A robot's face is a curved acrylic plate, 2.2 mm thick, and its left eye is a glowing lens that fills a round hole of 36 mm, cut straight from the front, 36 mm to the side of the face's middle and 29 mm above it. The plate falls back by about 12 mm across the hole from nose to temple, LEDs shine from a board some 25 mm behind it, and guests will poke the eye and wipe it with damp cloths. It must stay in place when poked and must not fall out forward, and 200 are needed a year.

With 12 mm of fall across a 36 mm hole, a flat disc would stand out on one side and sink on the other. The lens has to follow the face's curve, which makes every point of it different. Printing in tinted clear resin gives that shape with no tool and lets the LEDs shine through.

The lens is 35.7 mm across, so it enters the hole with 0.15 mm all round. It stands 0.5 mm proud of the plate, which gives the eye a crisp edge.

Behind the plate a flange 42 mm across laps the hole by 3 mm. It lies against the plate's curved back with 0.15 mm for glue and is 1.35 mm thick. A poke from the front loads that glue; a push from behind seats the flange on the plate. The back of the lens follows the same curve, so the middle is an even 4.2 mm thick and tints the light evenly. Clear resin would still show each LED as a dot, so the back is sanded matt to blur them into one glow.

The model, in CadQuery:

```python
"""Left eye. The origin is the face's middle, some 39 behind the plate's front; x points to the robot's right, y up and z backward."""

import math
import cadquery as cq

BOND = 0.15  # glue line
HEAD = ((1348, -46, -26, -6, 16, 2.1), (1350, -66, -26, 12, 32, 2.1), (1356, -86, -25, 28, 48, 2.2), (1366, -102, -24, 43, 60, 2.2), (1387, -120, -22, 68, 75, 2.3),
        (1415, -132, -20, 86, 87, 2.3), (1460, -140, -20, 101, 99, 2.3), (1505, -144, -20, 102, 104, 2.3), (1550, -139, -20, 92, 99, 2.3), (1580, -128, -21, 77, 87, 2.25),
        (1602, -111, -22, 60, 72, 2.2), (1615, -91, -22, 42, 57, 2.1), (1624, -64, -22, 18, 36, 2), (1628, -30, -22, -14, 7, 2))
FACE_WALL = 2.2
FACE_AT = (-104.5, 0, 1490)
FACE_LEAN = 3
EYE_AT = (36, 29)
EYE_D = 36


def sin(degrees):
    return math.sin(math.radians(degrees))


def cos(degrees):
    return math.cos(math.radians(degrees))


def circle(diameter, count, start=45):
    return [(diameter / 2 * cos(start + 360 * k / count), diameter / 2 * sin(start + 360 * k / count)) for k in range(count)]


FACE = cq.Plane(origin=FACE_AT, xDir=(0, 1, 0), normal=(cos(FACE_LEAN), 0, sin(FACE_LEAN)))


def boss(d, z0, z1, at=(0, 0)):
    return cq.Workplane("XY", origin=(*at, z0)).circle(d / 2).extrude(z1 - z0)


def eased(rows, count):
    """Rows at even steps on a cubic spline through the given ones."""
    steps = [math.dist(a, b) for a, b in zip(rows, rows[1:])]
    rates = [[(v - u) / h for u, v in zip(a, b)] for a, b, h in zip(rows, rows[1:], steps)]
    slopes = [rates[0], *rates]
    for _ in range(30):
        slopes[0], slopes[-1] = ([(3 * r - s) / 2 for r, s in zip(rates[end], slopes[near])] for end, near in ((0, 1), (-1, -2)))
        for k, (g, h) in enumerate(zip(steps, steps[1:]), 1):
            slopes[k] = [(h * (3 * p - s) + g * (3 * q - t)) / (2 * (g + h)) for p, q, s, t in zip(rates[k - 1], rates[k], slopes[k - 1], slopes[k + 1])]
    out = []
    for i in range(count):
        s, k = i * sum(steps) / (count - 1), 0
        while k < len(steps) - 1 and s > steps[k]:
            s, k = s - steps[k], k + 1
        t, h = s / steps[k], steps[k]
        out.append([(1 + 2 * t) * (1 - t) ** 2 * a + t * (1 - t) ** 2 * h * p + t * t * (3 - 2 * t) * b + t * t * (t - 1) * h * q
                    for a, b, p, q in zip(rows[k], rows[k + 1], slopes[k], slopes[k + 1])])
    return out


def oval(fullness, count=24, start=45):
    """Points round a unit oval: fullness 2 is an ellipse, 3 nearly a rounded square."""
    return [(c / r, s / r) for c, s in circle(2, count, start + 180 / count) for r in [(abs(c) ** fullness + abs(s) ** fullness) ** (1 / fullness)]]


def loop(points):
    return cq.Wire.assembleEdges([cq.Edge.makeSpline(points, periodic=True, parameters=list(range(len(points) + 1)))])


def lofted(rings, depth):
    """The solid whose surface lies depth under the one through the rings; its ends stay flat."""
    sections, last, count = [], len(rings) - 1, len(rings[0])
    for i, ring in enumerate(rings):
        below, above = rings[max(i - 1, 0)], rings[min(i + 1, last)]
        points = [p - (ring[(k + 1) % count] - ring[k - 1]).cross(above[k] - below[k]).normalized() * depth for k, p in enumerate(ring)]
        if i in (0, last):
            square, middle = (ring[0] - ring[count // 2]).cross(ring[count // 4] - ring[0]).normalized(), sum(points, cq.Vector()) / count
            points = [p - square * (p - middle).dot(square) for p in points]
        sections.append(loop(points))
    return cq.Solid.makeLoft(sections)


def skin(rows, depth=0):
    return lofted([[cq.Vector(widest + c * (back - front) / 2 + c * c * ((back + front) / 2 - widest), s * half, z) for c, s in oval(fullness)]
                   for z, front, widest, back, half, fullness in eased(rows, 2 * len(rows))], depth)


def face_body(depth=0):
    """The head in the frame of FACE, in which z points backward."""
    return cq.Workplane(obj=skin(HEAD, depth).moved(cq.Location(FACE).inverse))


def make_left_eye():
    middle = (-EYE_AT[0], EYE_AT[1])
    return (
        boss(EYE_D + 6, -50, 0, middle)
        .intersect(face_body(FACE_WALL + BOND))
        .union(boss(EYE_D - 0.3, -50, 0, middle))
        .intersect(face_body(-0.5))
        .cut(face_body(FACE_WALL + 1.5))
    )


result = make_left_eye()
```
